We need the plate that closes each end of a welded box girder, 1,800 mm wide over its two 15 mm webs and 430 mm high between its top and bottom plates. A cantilevered service deck bolts onto it through a 20 mm root plate with M16 × 40 bolts in two rows, 150 mm above and below mid-height, at the middle and 750 mm to either side. The girder's top and bottom plates end flush with the end plate's outer face; the root plate covers the seam at the bottom and reaches up to the one at the top. That deck brings 14 kN of weight and 11 kN m of bending, the inside of the girder can't be reached once it is closed, and 40 plates are needed a year.

Nuts are out, because the box is closed, so the end plate carries the threads itself. I make it 20 mm thick in S235: a 40 mm bolt through the 20 mm root plate then uses the full thickness for its thread.

The moment tips the deck about the end plate's lower edge, 365 mm below the upper row. That gives 11 / 0.365 = 30 kN over three bolts, or 10 kN each. Each of these bolts sits 65 mm below the top plate's weld. If its pull spreads over 130 mm of width, the plate bends at about 75 MPa.

The outline is a plain 1,800 × 430 rectangle that covers the ends of the webs and fits between top and bottom plates. The webs and the bottom plate are welded to it from inside, before the top plate goes on; the top plate's seam can only be welded from outside. A square upper edge lies flush with the end of the top plate, which leaves no groove for a weld, and a bead on the face would hold the root plate off. So the upper long edge has a bevel of 10 mm at 45° on the outer face, as deep as the top plate is thick, and this weld is ground flush. The lower long edge has the same bevel, so the plate can go in either way up; its groove is filled and ground flush too, and the root plate bears right down to the edge. The top plate's weld joins only half the end plate's thickness, so I count it as a hinge: the plate then spans the 430 mm from top to bottom plate, and a bolt bends it with 10 × 65 × 365 / 430 = 552 N m, less than the 10 × 65 = 650 N m behind the 75 MPa. It is laser cut and bevelled, with six holes tapped M16. Both ends get the same plate, so the deck's pattern is there on either side.

The part in FreeCAD (millimetres):

```python
"""Girder end."""

import FreeCAD as App
import Part
from FreeCAD import Vector

EDGE_BREAK, HAND_HOLE = 0.4, 105
GIRDER_W = 1800
GIRDER_H = 450
DECK_T = 10
BELLY_T = 10
END_T = 20
END_BEVEL = 10  # at 45 degrees; its weld is ground flush, for the root plate lies on it
WEB_H = GIRDER_H - DECK_T - BELLY_T
CENTRE = [(0, 0)]


def spaced(count, pitch):
    return [(k - (count - 1) / 2) * pitch for k in range(count)]


def grid(dx, dy, about=CENTRE, nx=2, ny=2):
    return [(x + a, y + b) for x, y in about for a in spaced(nx, dx) for b in spaced(ny, dy)]


EXTENSION_BOLTS = grid(750, 300, nx=3)


def holes(plate, d, spots=CENTRE):
    """Round holes through the end plate."""
    return plate.cut([Part.makeCylinder(d / 2, END_T + 2, Vector(x, y, -1)) for x, y in spots])


def handled(face):
    """A face's outline and its large openings."""
    return [wire for wire in face.Wires if max(wire.BoundBox.XLength, wire.BoundBox.YLength) > HAND_HOLE]


def break_edges(plate, size=EDGE_BREAK):
    """Breaks the cut edges round a piece's top and bottom faces."""
    flats = [face for face in plate.Faces if abs(face.normalAt(0, 0).z) > 0.999]
    return plate.makeChamfer(size, [edge for face in flats for wire in handled(face) for edge in wire.Edges])


plate = Part.makeBox(GIRDER_W, WEB_H, END_T, Vector(-GIRDER_W / 2, -WEB_H / 2, 0))
plate = holes(plate, 16, EXTENSION_BOLTS)
plate = break_edges(plate)
for way in (1, -1):  # grooves on the outer face, for the welds to top and bottom plate
    x = -GIRDER_W / 2 - 1
    inner = Vector(x, way * (WEB_H / 2 - 2 * END_BEVEL), END_T + END_BEVEL)
    lower = Vector(x, way * (WEB_H / 2 + END_BEVEL), END_T - 2 * END_BEVEL)
    corner = Vector(x, way * (WEB_H / 2 + END_BEVEL), END_T + END_BEVEL)
    groove = Part.Face(Part.makePolygon([inner, lower, corner, inner]))
    plate = plate.cut(groove.extrude(Vector(GIRDER_W + 2, 0, 0)))

result = plate
Part.show(result)
```
